A shop robot has a ball-shaped white head. This is its upper half, a removable cover.

Datum: the ball's centre, z up, face toward -y.

- The lower half has an outside radius of 275 mm and ends at z = -1 mm. Leave a 2 mm seam.
- Three inner metal tabs have M3 threads at 90, 200 and 340 degrees from +x, 4.4 degrees above the equator. Their faces are flat, 22 mm wide, reach up to z = 33 mm, and are 271.5 mm from the centre at the threads.
- The lower half's visor reaches up behind this part's rim to z = 7 mm, over 36 degrees either side of the face. Its outside is a ball of 271.95 mm radius.
- Two fine decorative lines continue from the lower half, on the plane 0.62x - 0.15y + 0.77z = -52 and its mirror in x.
- It shows two slit eyes, 41 degrees either side of the face and 18 degrees up, and a slit ear on each side.
- It is wiped with a wet cloth and bears only its own weight.
- Forty a year, without a hard mould.

A half ball 550 mm across is large to print and far too few are needed for an injection mould. Vacuum forming needs only a dome. A half ball has twice the area of its base, so 6 mm ABS sheet leaves about 3 mm on average. Drawn into a hollow mould, which keeps the outside true, it stays thickest at the rim and thins toward the top.

The rim is trimmed at z = 1 mm for the seam. The eyes are slots of 68 x 9 mm and the ears of 70 x 12 mm, routed after forming. The decorative lines are grooves 2 mm wide and 1.2 mm deep, which leave 1.8 mm of a 3 mm wall.

Three countersunk holes meet the tabs. A plain 3 mm shell would leave 0.5 mm to the tab at each screw, but nothing for forming errors: the flat tabs' upper corners reach 272 mm from the centre, where its inside would lie, and a rim that stays 5 mm thick would foul them by 2 mm. So a flat is milled inside at each tab, square to the screw and 272.1 mm from the centre, 26 mm wide and from the rim up to z = 36 mm. It clears the whole tab by 0.6 mm, and leaves 2.9 mm of a 3 mm wall at the screw and about 1.9 mm at the flat's lower corners. The visor's edge would have only 0.05 mm of room in a plain 3 mm shell, and a 5 mm rim would foul it by almost 2 mm. So the inside is also milled to a radius of 272.5 mm there, from the rim up to z = 10 mm and over 40 degrees either side of the face. That gives the visor 0.55 mm of room and leaves 2.5 mm of wall, and 1.3 mm under the decorative lines. The shell weighs about 1.5 kg, so three M3 screws are enough. White paint covers the routed marks.

The part in FreeCAD (millimetres):

```python
"""Head crown."""

import math
import FreeCAD as App
import Part
from FreeCAD import Vector

HEAD_R = 275
HEAD_WALL = 3
SEAM_NORMAL, SEAM_OFFSET, SEAM_W, SEAM_DEEP = (0.62, -0.15, 0.77), -52, 2, 1.2
EYE = (41, 18, 68, 9)  # azimuth, latitude, length, width
EAR = (89, 23.5, 70, 12)
SUNK = {2.5: (5.6, 1.55, 1.5), 3: (6.72, 1.86, 2), 4: (8.96, 2.48, 2.5), 6: (13.44, 3.72, 4)}  # ISO 10642
CLEAR = {2.5: 2.9, 3: 3.4, 4: 4.5, 5: 5.5, 6: 6.6, 12: 13.5}
SINK = 0.25  # a countersunk head lies this far under the face


def polar(r, angle, z=0):
    return Vector(r * math.cos(math.radians(angle)), r * math.sin(math.radians(angle)), z)


TAB_LEAN = 4.4
TAB_FLAT = (26, 15.2, 2.9)  # width, reach above the screw, and wall left at the screw
VISOR_ROOM = (350, 10, 272.5)  # width, top and radius of the milling inside the rim
CROWN_TABS = (90, 200, 340)
SEAMS = [Vector(s * SEAM_NORMAL[0], *SEAM_NORMAL[1:]).normalize() for s in (1, -1)]
SEAM_R = math.sqrt(HEAD_R ** 2 - SEAM_OFFSET ** 2) - SEAM_DEEP


def on_head(azimuth, latitude):
    """The place that touches the head there, with y up the meridian; the azimuth counts from the face."""
    out = polar(math.cos(math.radians(latitude)), azimuth - 90, math.sin(math.radians(latitude)))
    x_dir = polar(1, azimuth)
    return App.Placement(out * HEAD_R, App.Rotation(x_dir, out.cross(x_dir), out, "ZXY"))


SLITS = [(on_head(s * EYE[0], EYE[1]), EYE[2], EYE[3], 90) for s in (-1, 1)] + [(on_head(s * EAR[0], EAR[1]), EAR[2], EAR[3], 0) for s in (-1, 1)]


def shell_screw(m, depth):
    """A countersunk clearance hole, down from the face at z = 0."""
    r = CLEAR[m] / 2
    sink = SUNK[m][0] / 2 + SINK
    points = [(0, 1), (sink, 1), (sink, 0), (r, r - sink), (r, -depth), (0, -depth), (0, 1)]
    outline = Part.Face(Part.makePolygon([Vector(x, 0, z) for x, z in points]))
    return outline.revolve(Vector(0, 0, 0), Vector(0, 0, 1), 360)


def slot(length, width):
    """A slot along x, from 1 above the face to 12 below it."""
    r = width / 2
    x = length / 2 - r
    wire = Part.Wire([
        Part.LineSegment(Vector(-x, -r, 1), Vector(x, -r, 1)).toShape(),
        Part.Arc(Vector(x, -r, 1), Vector(x + r, 0, 1), Vector(x, r, 1)).toShape(),
        Part.LineSegment(Vector(x, r, 1), Vector(-x, r, 1)).toShape(),
        Part.Arc(Vector(-x, r, 1), Vector(-x - r, 0, 1), Vector(-x, -r, 1)).toShape(),
    ])
    return Part.Face(wire).extrude(Vector(0, 0, -13))


def hemisphere(radius, wall):
    shell = Part.makeSphere(radius).cut(Part.makeSphere(radius - wall))
    size = radius + 1
    return shell.common(Part.makeBox(2 * size, 2 * size, size, Vector(-size, -size, SEAM_W / 2)))


def visor_room():
    """The ball to which the inside is milled behind the rim, clear of the visor's edge."""
    width, top, radius = VISOR_ROOM
    room = Part.makeBox(width, 100, top, Vector(-width / 2, -HEAD_R, 0))
    return room.common(Part.makeSphere(radius))


crown = hemisphere(HEAD_R, HEAD_WALL)

for normal in SEAMS:
    base = normal * (SEAM_OFFSET - SEAM_W / 2)
    ring = Part.makeCylinder(HEAD_R + 5, SEAM_W, base, normal)
    crown = crown.cut(ring.cut(Part.makeCylinder(SEAM_R, SEAM_W, base, normal)))

for a in CROWN_TABS:
    screw = shell_screw(3, HEAD_WALL + 1)
    crown = crown.cut(screw.transformed(on_head(a + 90, TAB_LEAN).toMatrix()))

for place, length, width, turn in SLITS:
    turned = place * App.Placement(Vector(0, 0, 0), App.Rotation(Vector(0, 0, 1), turn))
    crown = crown.cut(slot(length, width).transformed(turned.toMatrix()))

for a in CROWN_TABS:  # flats inside for the tabs, open at the rim
    flat = Part.makeBox(TAB_FLAT[0], 40, 5, Vector(-TAB_FLAT[0] / 2, TAB_FLAT[1] - 40, -TAB_FLAT[2] - 5))
    crown = crown.cut(flat.transformed(on_head(a + 90, TAB_LEAN).toMatrix()))

crown = crown.cut(visor_room())

result = crown
Part.show(result)
```
